Please close the sweeper's lower front corner on the left, between the side panel and a removable centre panel. It is an outer surface, painted with the body. 100 a year.

All sizes lie in one flat plane that leans forward by 14.6°. Datum: the machine's middle, at the corner's lower edge.
- Side panel, 1.9 mm aluminium, permanent: inside face at 460.9, 467.1, 471.9 and 475.5 out, at heights 0, 55, 110 and 168.
- Centre panel: passes behind, out to 349, with M5 nuts at 267 out, heights 22 and 165.
- Bumper tube: 31.75 thick, runs straight through the plane, centred 450 out and 190 up. It must not touch.

Cover up to a height of 200. The load is only spray, and a knock from litter.

The gap lies in one plane, so a flat sheet closes it: 5052, 1.9 mm, the same as the side panel it is welded to, so that the two weld evenly and take the same paint.

The outer edge has to follow the side's gentle curve. Straight cuts between the four given points stay within about 0.2 mm of it, close enough to weld, with 0.05 mm taken off for fitting.

The inner edge stands 255 mm out, 12 mm past the screws, and laps 94 mm over the centre panel. Two 5.5 mm holes let that panel be unscrewed from the front while this piece stays.

At the top, the outer corner is notched from 428 mm outward and 168 mm up. That leaves about 6 mm round the bumper's tube, so a bumper that shakes doesn't chafe the paint. The inner part runs on to the full 200 mm.

The model, in build123d:

```python
"""Corner skirt."""

import functools
from math import atan2, cos, degrees, dist, pi, radians, sin, sqrt, tan
from build123d import *

SKIN = 1.9
CLEAR = {3: 3.4, 4: 4.5, 5: 5.5, 6: 6.6, 8: 9, 10: 11, 12: 13.5}
HALF = 480
BAND_LOW, BAND_HIGH = 490, 975  # the upright band of the sides
TUCK_R = 2100
TUMBLE_R = 1300
CHIN_Z, TIP_Y, TIP_Z, CHIN_Y = 426, -1187, 222, -1240
BUMPER_D = 31.75
BUMPER_X = 450
SKIRT_SEAM = 255


def polar(r, angle, centre=(0, 0)):
    return centre[0] + r * cos(radians(angle)), centre[1] + r * sin(radians(angle))


def turns(corners, closed):
    """Each corner with its heading in and its turn, left positive."""
    for k, here in enumerate(corners):
        before, after = corners[k - 1], corners[(k + 1) % len(corners)]
        come, go = (atan2(b[1] - a[1], b[0] - a[0]) for a, b in ((before, here), (here, after)))
        if not closed and k in (0, len(corners) - 1):
            come = go = come if k else go
        yield here, come, (go - come + pi) % (2 * pi) - pi


def outline(plane, corners):
    """Sketch of a polygon; a third number rounds its corner."""
    legs = []
    for (u, v, *r), come, turn in turns(corners, True):
        reach = r[0] * tan(abs(turn) / 2) if r else 0
        legs.append((polar(-reach, degrees(come), (u, v)), polar(reach, degrees(come + turn), (u, v)), come))
    edges = []
    for (start, end, come), (after, _, _) in zip(legs, legs[1:] + legs[:1]):
        if dist(start, end) > 1e-6:
            edges.append(Edge.make_tangent_arc(start, (cos(come), sin(come)), end))
        if dist(end, after) > 1e-6:
            edges.append(Edge.make_line(end, after))
    face = plane * Face(Wire(edges))
    return face if face.normal_at().dot(plane.z_dir) > 0 else -face


def pad(plane, corners, depth, mode=Mode.ADD):
    """Extrudes a polygon from the plane."""
    extrude(outline(plane, corners), depth, mode=mode)


def bosses(plane, spots, d, depth, mode=Mode.ADD):
    """Extrudes circles from the plane."""
    with BuildSketch(plane) as circles:
        with Locations(*spots):
            Circle(d / 2)
    extrude(circles.sketch, depth, dir=plane.z_dir, mode=mode)


def holes(plane, spots, d, depth):
    bosses(plane, spots, d, depth, Mode.SUBTRACT)


def skin(z):
    """Half width of the body at height z, and how far its normal looks up."""
    r, rise = (TUMBLE_R, z - BAND_HIGH) if z > BAND_HIGH else (TUCK_R, min(z - BAND_LOW, 0))
    return HALF - r + sqrt(r * r - rise * rise), atan2(rise, sqrt(r * r - rise * rise))


SKIRT_SLOPE = degrees(atan2(TIP_Y - CHIN_Y, CHIN_Z - TIP_Z))
SKIRT_SCREWS = [(SKIRT_SEAM + 12, v) for v in (22, 165)]


@functools.cache
def make_corner_skirt():
    with BuildPart() as skirt:
        edge = lambda v: (skin(TIP_Z + v * cos(radians(SKIRT_SLOPE)))[0] - SKIN - 0.05, v)
        notch = BUMPER_X - BUMPER_D / 2 - 6
        pad(Plane.XY, [(SKIRT_SEAM, 0), *map(edge, (0, 55, 110, 168)), (notch, 168, 5), (notch, 200), (SKIRT_SEAM, 200)], -SKIN)
        holes(Plane.XY, SKIRT_SCREWS, CLEAR[5], -SKIN)
    return skirt.part


result = make_corner_skirt()
```
